- The pin on which the plastic grip of a small hand crank spins.
- Datum: the crank's flat face. The iron crank has a blind hole there, 6 mm in diameter and 10 mm deep.
- Grip: 39 mm long, with a bore of 6.3 mm at its narrowest. At the outer end is a recess 9.1 mm in diameter and 2.5 mm deep.
- The grip must spin freely, never bind endways and never come off.
- The hand pushes sideways with up to 35 N, at worst at the grip's outer end. Cranks get knocked on benches.
- Oil and sweat. 10,000 a year, two to each vise.

A headed pin pressed into the crank needs no thread that could work loose. At 10,000 a year it is cold headed from bolt steel, hardened to class 8.8 and zinc plated.

The shank is 6 mm in diameter, which leaves 0.3 mm in the grip's bore. With 35 N at the end, 35 x 39 / 21.2 = 64 MPa at the crank's face, a tenth of what the steel stands, so knocks have a wide reserve.

Of the inner 10 mm, 8 mm is knurled to 6.1 mm, with a tapered start. The knurl bites into the plain drilled hole, so neither part is ground; its hold is to be tested. The pin is pressed to the hole's floor, and that sets the end play without a gauge: the head's underside stands 37.3 mm from the crank and the recess floor 36.5 mm, which leaves 0.8 mm. The head, 8.5 mm across and 2 mm thick, sits in the recess; its edge is rounded, and it stands 0.3 mm proud at most.

The part in CadQuery (millimetres):

```python
"""Grip axle. Origin: at the crank's face. The knurled end is pressed down to the floor of its hole, which sets the grip's end play."""

import cadquery as cq

BREAK = 0.5
GRIP_L = 39
AXLE_HEAD_D, AXLE_HEAD_H = 8.5, 2
AXLE_D = 6
AXLE_TIGHT = 0.1
AXLE_IN = 10
GRIP_PLAY = 0.3

shank, knurl, neck = AXLE_D / 2, (AXLE_D + AXLE_TIGHT) / 2, GRIP_L - AXLE_HEAD_H + GRIP_PLAY

result = (
    cq.Workplane("XZ")
    .polyline([(0, -AXLE_IN), (shank - BREAK, -AXLE_IN), (knurl, 1 - AXLE_IN), (knurl, -1), (shank, 0), (shank, neck),
               (AXLE_HEAD_D / 2, neck), (AXLE_HEAD_D / 2, neck + AXLE_HEAD_H), (0, neck + AXLE_HEAD_H)])
    .close()
    .revolve(360, (0, 0, 0), (0, 1, 0))
    .faces(">Z").edges().fillet(BREAK)
)
```
